The top and nose of a patrol robot's body, which shed rain and cover the wheels.

Datum: x forward from the drive axle, y left, z from the floor.

- It lies on a frame plate at z 516, with M5 threads at x −118, y ±140 and x 20, y ±105.
- A column flange, 224 mm across, clamps it at x −40: six M8 and two 6 mm dowels on a 200 mm circle. Cables pass inside. The dowels place the body.
- Welded parts stray by up to 2 mm.
- Tyres, 430 mm in diameter, cover y ±246 to ±334.
- Equipment at x −573 to −165, y ±200 lifts out through it.
- Side panels are welded on at y ±240, and at y ±270 behind x −293.
- Facing forward at z 290: lamps with M16 stems at y ±172, 58 mm loudspeakers at y ±112, each on two press-in M3 studs, 35 mm above and below its middle.
- A lidar stand on the nose, x 131 to 238, sends down a lead.
- M4 lid screws at x −320 and −515, y ±282.
- 100 a year.

One folded sheet of 2 mm 5052 makes top, fenders, sloping nose and front, so rain meets no seam across the robot. The blank is about 1.1 × 0.74 m. Laser cutting and folding need no tool of their own at this volume.

The top is 672 mm wide. A top of 600 mm would cover only the inner 54 mm of each 88 mm tyre and leave the outer 34 mm bare. Fenders that taper from x 190 would also bare the front of the tyre, which reaches x 215. So each fender reaches y ±336 and keeps that width forward to x 217, which is 2 mm past the tyre both ways, as much as welded parts stray. The bend along its side ends 6 mm short of its front corner, so that corner lies at x 224; at x 217 it would leave the full width 4 mm short of the tyre's front. This makes the robot 4 mm wider than it is over its tyres. The top's 36 mm skirt stiffens the edge and stays 52 mm above the tyres. From x 115 the nose falls at 42 degrees to a front face 480 mm wide.

The hatch is 420 × 430 mm with 25 mm corners, which leaves 6 mm fore and aft of the equipment for an edge trim.

Column and frame plate clamp the sheet between them, so the column's load does not bend it. The dowels have 7 mm holes and place the body. M8 gets 12 mm and M5 gets 9 mm, so every screw still enters after 2 mm of stray. Cables have an 80 mm hole. Each loudspeaker sits behind 37 holes of 2.4 mm.

CAD program (FreeCAD, mm):

```python
"""Deck. Deck, fenders, sloping nose and front face in one sheet."""

import math
import FreeCAD as App
import Part
from FreeCAD import Vector

UP, FORE = Vector(0, 0, 1), Vector(1, 0, 0)
SIDES = (1, -1)
COLUMN_X = -40
SKIN = 2
EDGE_BREAK = 0.3  # on open cut edges of sheet that is too large to tumble; edge=0 gives the piece as the laser leaves it
DECK_Z, DECK_Y, DECK_FRONT, DECK_CORNER, DECK_REAR, DECK_REAR_Y = 518, 300, 115, -545, -610, 235
SKIRT, FENDER_X, FENDER_Y = 36, 224, 336  # the fenders reach 2 past the tyres, as their bends end 6 short of FENDER_X; the lid's sides stand further in, at DECK_Y
NOSE_X, NOSE_Y, NOSE_TOP, NOSE_LOW = 262, 240, 384, 213
HATCH_X, HATCH, HATCH_R = -369, (420, 430), 25  # the battery and the tray come out through it
BODY_HOLE = 9
LUG_HOLE = 16
COVER_HOLE = 8
GRILLE_HOLE = 2.4
LID_SCREW_X = (-320, -515)
LAMP_Y, SPEAKER_Y, LAMP_Z, SPEAKER_EARS = 172, 112, 290, 70
DECK_SCREWS = [(x, s * y, DECK_Z) for x, y in ((-118, 140), (20, 105)) for s in SIDES]
FLANGE_PCD = 200
CABLE_WAY = 80
LIDAR_X = 183
FLANGE_DOWEL_TURN = 60


def polar(radius, angle):
    return (radius * math.cos(math.radians(angle)), radius * math.sin(math.radians(angle)))


def circle_of(diameter, count, start=0):
    return [polar(diameter / 2, start + k * 360 / count) for k in range(count)]


def polygon(points):
    return Part.Face(Part.makePolygon([*points, points[0]]))


def folded(facets, outward, thickness=SKIN, edge=0):
    """Flanges and bends of a sheet whose outer face runs over the given facets.

    Each facet hangs on the first earlier one that shares an edge with it, by a bend with an inner
    radius of one thickness. Other shared edges are weld seams. outward is the first facet's normal.
    edge is the chamfer on both faces of each flange's cut edges, and round the ends of sharp bends.
    """
    def edges(loop):
        return list(zip(loop, loop[1:] + loop[:1]))

    def normal(loop):
        return sum((a.cross(b) for a, b in edges(loop)), Vector()).normalize()

    loops = [[Vector(*p) for p in facet] for facet in facets]
    if normal(loops[0]).dot(outward) < 0:
        loops[0].reverse()
    meetings = []
    for child in range(1, len(loops)):
        shared = [(k, a, b) for k in range(child) for a, b in edges(loops[k]) if a in loops[child] and b in loops[child]]
        if shared[0][1:] in edges(loops[child]):
            loops[child].reverse()
        meetings += [(k, child, a, b, n == 0) for n, (k, a, b) in enumerate(shared)]

    normals = [normal(loop) for loop in loops]
    faces = [polygon(loop) for loop in loops]
    bends = []
    for parent, child, a, b, bent in meetings:
        along = (b - a).normalize()
        angle = math.atan2(normals[parent].cross(normals[child]).dot(along), normals[parent].dot(normals[child]))
        radius = 2 * thickness if angle > 0 else thickness
        setback = radius * math.tan(abs(angle) / 2) if bent else thickness * math.tan(abs(angle) / 2) + 0.2
        inwards = normals[parent].cross(along), along.cross(normals[child])
        for k, inward in zip((parent, child), inwards):
            p, q = a - along * 12, b + along * 12
            strip = polygon([p - inward * 12, q - inward * 12, q + inward * setback, p + inward * setback])
            faces[k] = max(faces[k].cut(strip).Faces, key=lambda f: f.Area)
        if bent:
            bends.append((parent, child, a, b, along, inwards, angle, radius, setback))

    solids = [face.extrude(n * -thickness) for face, n in zip(faces, normals)]
    if edge:
        roots = []
        for parent, child, a, b, along, inwards, angle, radius, setback in bends:
            roots += [(k, a + inward * setback, inward) for k, inward in zip((parent, child), inwards)]
        for k, flange in enumerate(solids):
            own = [(root, inward) for n, root, inward in roots if n == k]
            cut = [e for e in flange.Edges if e.Length > 1.5 * thickness
                   and all(abs((e.CenterOfMass - root).dot(inward)) > 1e-3 for root, inward in own)]
            if cut:
                solids[k] = flange.makeChamfer(edge, cut)

    for parent, child, a, b, along, inwards, angle, radius, setback in bends:
        spans = [[(v.Point - a).dot(along) for v in faces[k].Vertexes if abs((v.Point - a).dot(inward) - setback) < 1e-4]
                 for k, inward in zip((parent, child), inwards)]
        relief = [0.75 * thickness * (sum(end in other[2:4] for other in bends) > 1) for end in (a, b)]
        start = max(min(span) for span in spans) + relief[0]
        end = min(max(span) for span in spans) - relief[1]
        p, q = [a + inwards[0] * setback + along * s for s in (start, end)]
        depth = normals[parent] * -thickness
        centre = p - normals[parent] * math.copysign(radius, angle)
        bend = polygon([p, q, q + depth, p + depth]).revolve(centre, along * math.copysign(1, angle), math.degrees(abs(angle)))
        if edge and abs(angle) > math.radians(60):
            bend = bend.makeChamfer(edge, [e for e in bend.Edges if isinstance(e.Curve, Part.Circle)])
        solids.append(bend)
    return solids[0].multiFuse(solids[1:], 1e-5).removeSplitter()


SLOPE = (DECK_Z - NOSE_TOP) / (NOSE_X - DECK_FRONT)


def on_slope(x, y):
    return (x, y, DECK_Z - SLOPE * (x - DECK_FRONT))


def both_sides(points):
    return [*points, *[(x, -y, z) for x, y, z in reversed(points)]]


def left_and_right(*facets):
    return [[(x, s * y, z) for x, y, z in facet] for facet in facets for s in SIDES]


def wall(a, b, low):
    return [a, b, (b[0], b[1], low), (a[0], a[1], low)]


LAMPS = [(NOSE_X, s * LAMP_Y, LAMP_Z) for s in SIDES]
SPEAKERS = [(NOSE_X, s * SPEAKER_Y, LAMP_Z) for s in SIDES]
SPEAKER_STUDS = [(x, y, z + s * SPEAKER_EARS / 2) for x, y, z in SPEAKERS for s in SIDES]
LID_SCREWS = [(x, s * (DECK_Y - SKIN - LUG_HOLE), DECK_Z) for x in LID_SCREW_X for s in SIDES]


def pierced(diameter, points, direction):
    axis = Vector(direction).normalize()
    reach = SKIN + 1
    return [Part.makeCylinder(diameter / 2, 2 * reach, Vector(*p) - axis * reach, axis) for p in points]


def on_flange(count, start):
    return [(COLUMN_X + x, y, DECK_Z) for x, y in circle_of(FLANGE_PCD, count, start)]


front, rear = on_slope(DECK_FRONT, FENDER_Y), (DECK_REAR, DECK_REAR_Y, DECK_Z)
corner = (DECK_CORNER + FENDER_Y - DECK_Y, FENDER_Y, DECK_Z)  # on the line of the lid's own rear corner
tip, brow, hem = on_slope(FENDER_X, FENDER_Y), on_slope(NOSE_X, NOSE_Y), DECK_Z - SKIRT
mitre = (DECK_FRONT - 14, FENDER_Y, hem)
facets = [
    both_sides([front, corner, rear]),
    both_sides([front, tip, on_slope(218, 256), on_slope(238, NOSE_Y), brow]),
    both_sides([brow, (NOSE_X, NOSE_Y, NOSE_LOW)]),
    both_sides([rear, (DECK_REAR, DECK_REAR_Y, hem)]),
    *left_and_right([front, corner, (corner[0], FENDER_Y, hem), mitre], wall(corner, rear, hem), [front, mitre, (173, FENDER_Y, tip[2]), tip]),
]
grille = [(0, 0), *circle_of(16, 6), *circle_of(30, 12), *circle_of(44, 18)]

deck = folded(facets, UP, edge=EDGE_BREAK)

hatch = Part.makeBox(HATCH[0], HATCH[1], SKIN + 2, Vector(HATCH_X - HATCH[0] / 2, -HATCH[1] / 2, DECK_Z - SKIN - 1))
hatch = hatch.makeFillet(HATCH_R, [e for e in hatch.Edges if e.BoundBox.ZLength > SKIN])
deck = deck.cut([
    hatch,
    *pierced(CABLE_WAY, [(COLUMN_X, 0, DECK_Z)], UP),
    *pierced(BODY_HOLE + 3, on_flange(6, 30), UP),
    *pierced(7, on_flange(2, FLANGE_DOWEL_TURN), UP),  # the column's dowels centre the body
    *pierced(BODY_HOLE, DECK_SCREWS, UP),
])
deck = deck.cut(pierced(40, [on_slope(LIDAR_X - 10, 0)], Vector(SLOPE, 0, 1)) + pierced(COVER_HOLE, LID_SCREWS, UP))
deck = deck.cut(pierced(16.3, LAMPS, FORE) + pierced(3, SPEAKER_STUDS, FORE))
deck = deck.cut(pierced(GRILLE_HOLE, [(x, y + v, z + u) for x, y, z in SPEAKERS for u, v in grille], FORE))

grille_rims = [e for e in deck.Edges if isinstance(e.Curve, Part.Circle)
               and abs(e.Curve.Radius - GRILLE_HOLE / 2) < 1e-4 and abs(e.CenterOfMass.x - NOSE_X) < 1e-3]
result = deck.makeChamfer(EDGE_BREAK, grille_rims)
Part.show(result)
```
